This block holds the fixed end of the ball screw that pulls the specimen table. Distances run along the screw from the gearhead's face towards the table; heights are from the screw's axis.

- A separate gearhead block fills 0 to 17 mm.
- The coupling, 19 mm across, runs from 3 to 27 mm; its clamp screw at 23.5 mm is reached from above.
- Two bearings, 19 mm outside and 6 mm wide each, fill 35 to 47 mm. An M8 x 1 locknut, 15 mm over its corners, sits on the screw from 31 to 35 mm. A cover with two M3 screws, 14 mm to either side, clamps the outer rings.
- The bed's top is 9 mm below the axis. It is 9 mm thick, with an opening 40 mm wide right through, and M5 threads at 32.5 mm, 31 mm to either side.
- A bellows frame 83 mm wide rests on a face at 41 mm.
- A switch bar needs an M4 thread at 20.5 mm, 5 mm low, in a front face 42 mm out.

Thrust reaches 600 N. One a year.

The axis lies only 9 mm above the bed, yet the coupling needs a bore of 22 mm, which is 11 mm in radius. So the block reaches down into the bed's opening with a tongue 7 mm deep. That leaves 5 mm of metal under the bore. At 39.9 mm wide, the tongue also lines the block up with 0.1 mm of play.

A single block is milled from aluminium. The coupling's room is bored from one end and the bearing seat from the other. Between them stands a 2 mm shoulder with a 16.5 mm hole, which the locknut clears. The seat is 11.8 mm deep for 12 mm of bearings, so the rings stand 0.2 mm proud and the cover clamps them.

The seat ends in a boss that reaches 5.8 mm past the bellows face, with two ears for the M3 screws. A 6.5 mm hole from above leads to the coupling's screw. Two M5 screws at 3 kN and a friction of 0.15 hold 900 N against the 600 N thrust.

CAD program (FreeCAD, mm):

```python
"""Motor block. The origin lies on the screw's axis at the gearhead's face; the table lies towards -z."""

import FreeCAD as App
import Part
from FreeCAD import Vector

UP = Vector(0, 0, 1)
DOWN = Vector(0, 0, -1)
RIGHT = Vector(1, 0, 0)
FRONT = Vector(0, -1, 0)
SIDES = (-1, 1)


def pair(half, middle=0):
    return middle - half, middle + half


PITCH = {2: 0.4, 3: 0.5, 4: 0.7, 5: 0.8, 6: 1, 8: 1.25}
CLEARANCE = {2: 2.4, 3: 3.4, 4: 4.5, 5: 5.5, 6: 6.6, 8: 9}
COUNTERBORE = {3: 6, 4: 8, 5: 10, 6: 11}
LEAD_IN = 0.5
TONGUE_PLAY = 0.1  # a milled tongue in a milled groove
FOOT_H = 10
BASE_H = 45
BASE_TOP = FOOT_H + BASE_H
GEAR_PILOT = 22
COUPLING_L = 24
COUPLING_GAP = 3
COUPLING_KEY_HOLES, COUPLING_KEY_D = pair(8.5, -COUPLING_GAP - COUPLING_L / 2), 6.5  # over the hubs' clamp screws
DRIVE_WALL = 33  # from the gearhead's face to the bearings' shoulder
BEARING_D = 19
BEARING_W = 6
SHOULDER_D = 16.5
SHOULDER_T = 2
BEARING_FACE = DRIVE_WALL + SHOULDER_T + 2 * BEARING_W
BOSS_D = 24
BOSS_LOBE = 9
COVER_SCREW = 14
COVER_NIP = 0.2  # the outer rings stand proud, so that the cover clamps them
BOSS_FACE = BEARING_FACE - COVER_NIP
X_AXIS_Z = 73
BED_W = 84
BED_T = 9
BED_TOP = BASE_TOP + BED_T
TROUGH_W = 40
BLOCK_HALF = 16
MOTOR_BLOCK_L = 41
GEAR_BLOCK_L = 17
BLOCK_SCREW_Y, BLOCK_SINK = 31, 8
MOTOR_BLOCK_SCREWS = [(along, y) for along in pair(12, MOTOR_BLOCK_L / 2) for y in pair(BLOCK_SCREW_Y)]
BAR_Z = 68


def block(xs, ys, zs):
    return Part.makeBox(xs[1] - xs[0], ys[1] - ys[0], zs[1] - zs[0], Vector(xs[0], ys[0], zs[0]))


def holes(points, way, d, depth):
    """Holes into the face that looks along way."""
    return [Part.makeCylinder(d / 2, depth, point, -way) for point in points]


def seats(points, way, d, depth, lead_in=LEAD_IN):
    """Bores with a lead-in chamfer."""
    cones = [Part.makeCone(d / 2 + lead_in, d / 2, lead_in, point, -way) for point in points]
    return holes(points, way, d, depth) + cones


def tapped(points, way, m, depth):
    """Blind threads; the core hole runs three pitches deeper."""
    return holes(points, way, m, depth) + holes(points, way, m - PITCH[m], depth + 3 * PITCH[m])


def counterbored(points, way, m, sink, depth):
    return holes(points, way, COUNTERBORE[m], sink) + holes(points, way, CLEARANCE[m], depth)


def bearing_flange(z):
    """The two-bolt outline of a fixed bearing's boss and cover."""
    big, small = BOSS_D / 2, BOSS_LOBE / 2
    ny = (big - small) / COVER_SCREW
    nx = (1 - ny * ny) ** 0.5
    edges = []
    for s in SIDES:
        waist = [Vector(s * big * nx, t * big * ny, z) for t in SIDES]
        lobe = [Vector(t * small * nx, s * (COVER_SCREW + small * ny), z) for t in SIDES]
        edges.append(Part.Arc(waist[0], Vector(s * big, 0, z), waist[1]).toShape())
        edges.append(Part.Arc(lobe[0], Vector(0, s * (COVER_SCREW + small), z), lobe[1]).toShape())
        for t, end in zip(SIDES, lobe):
            edges.append(Part.LineSegment(Vector(t * big * nx, s * big * ny, z), end).toShape())
    return Part.Face(Part.Wire(Part.sortEdges(edges)[0]))


def fixed_bearing_seat(z):
    """The bore of the angular contact pair with its shoulder and cover threads, in a face that looks along -z, towards the table."""
    centre = Vector(0, 0, z)
    return (
        seats([centre], DOWN, BEARING_D, 2 * BEARING_W - COVER_NIP)
        + holes([centre], DOWN, SHOULDER_D, BOSS_FACE - DRIVE_WALL)
        + tapped([Vector(0, y, z) for y in pair(COVER_SCREW)], DOWN, 3, 7)
    )


# The screw runs along z, x points up, and a tongue locates the block in the bed
foot = BED_TOP - X_AXIS_Z
length = (-MOTOR_BLOCK_L, -GEAR_BLOCK_L)
body = block((foot, BLOCK_HALF), pair(BED_W / 2), length)
tongue = block((-BLOCK_HALF, foot), pair((TROUGH_W - TONGUE_PLAY) / 2), length)
boss = bearing_flange(-BOSS_FACE).extrude(UP * (BOSS_FACE - MOTOR_BLOCK_L))
motor_block = body.fuse(tongue).fuse(boss).removeSplitter()

block_screws = [Vector(BLOCK_HALF, y, -along) for along, y in MOTOR_BLOCK_SCREWS[2:]]
cuts = counterbored(block_screws, RIGHT, 5, BLOCK_SINK, BLOCK_HALF - foot)
cuts += tapped([Vector(BAR_Z - X_AXIS_Z, -BED_W / 2, -MOTOR_BLOCK_L / 2)], FRONT, 4, 10)
cuts += seats([Vector(0, 0, -GEAR_BLOCK_L)], UP, GEAR_PILOT, DRIVE_WALL - GEAR_BLOCK_L)
cuts += fixed_bearing_seat(-BOSS_FACE)
cuts += holes([Vector(BLOCK_HALF, 0, COUPLING_KEY_HOLES[0])], RIGHT, COUPLING_KEY_D, BLOCK_HALF)  # for the coupling's key
for tool in cuts:
    motor_block = motor_block.cut(tool)

result = motor_block.removeSplitter()
Part.show(result)
```
